- Joins the removable pan of an analytical balance to the peg that carries it. Datum: the pan's underside, which is flat for 78 mm across; the hub stays on it for good, bonded with conductive epoxy that earths the pan.
- The peg stands upright in the middle. Its tip, pointed to 1.2 mm across, is 0.5 mm below the datum. It widens downward at 1 in 10 on diameter to 4.96 mm at 5.48 mm below, then as a 45 degree cone to 6.96 mm.
- The user lifts the pan off and drops it back without looking. It must find its place and never stick.
- A fixed collar lies 8.3 mm below the datum, and under overload the pan sinks 1 mm.
- Load: 220 g, often off-centre; 50 N on the middle in an overload.
- Weight: 20 g at most. Conducts to the peg.
- 20,000 a year.

A taper alone would centre the pan well, but 50 N would jam it. So the load goes onto the 45 degree cone: a countersink in the hub's lower end sits on the peg's cone, and the tapered bore above keeps 0.02 mm of play all round. It only limits tilt when a vessel stands off-centre.

The countersink opens to 8 mm, so the pointed peg finds it from about 3 mm aside.

The hub is 7 mm high. That leaves 1.3 mm to the collar, and 0.3 mm when the pan is pushed down. It is 38 mm across at the top for the bond and tapers to 26 mm below to save weight.

Bore and countersink have to be concentric, so it is turned from 6061 bar in one piece. In aluminium it weighs 16 g; steel would be near 47 g. It is anodised with contact faces masked, so charge can drain.

The model, in build123d:

```python
"""Pan hub."""

from build123d import *

HUB_D, HUB_H, TAPER = 38, 7, 1 / 10
SOCKET_R = 2.5
SINK_H = 1.5
HUB = [(SOCKET_R + SINK_H, -HUB_H), (HUB_D / 2 - 6, -HUB_H), (HUB_D / 2, -1.5), (HUB_D / 2, 0), (SOCKET_R - (HUB_H - SINK_H) * TAPER / 2, 0), (SOCKET_R, SINK_H - HUB_H)]
profile = HUB

with BuildPart() as part:
    with BuildSketch(Plane.XZ):
        Polygon(*profile, align=None)
    revolve(axis=Axis.Z)

result = part.part
```
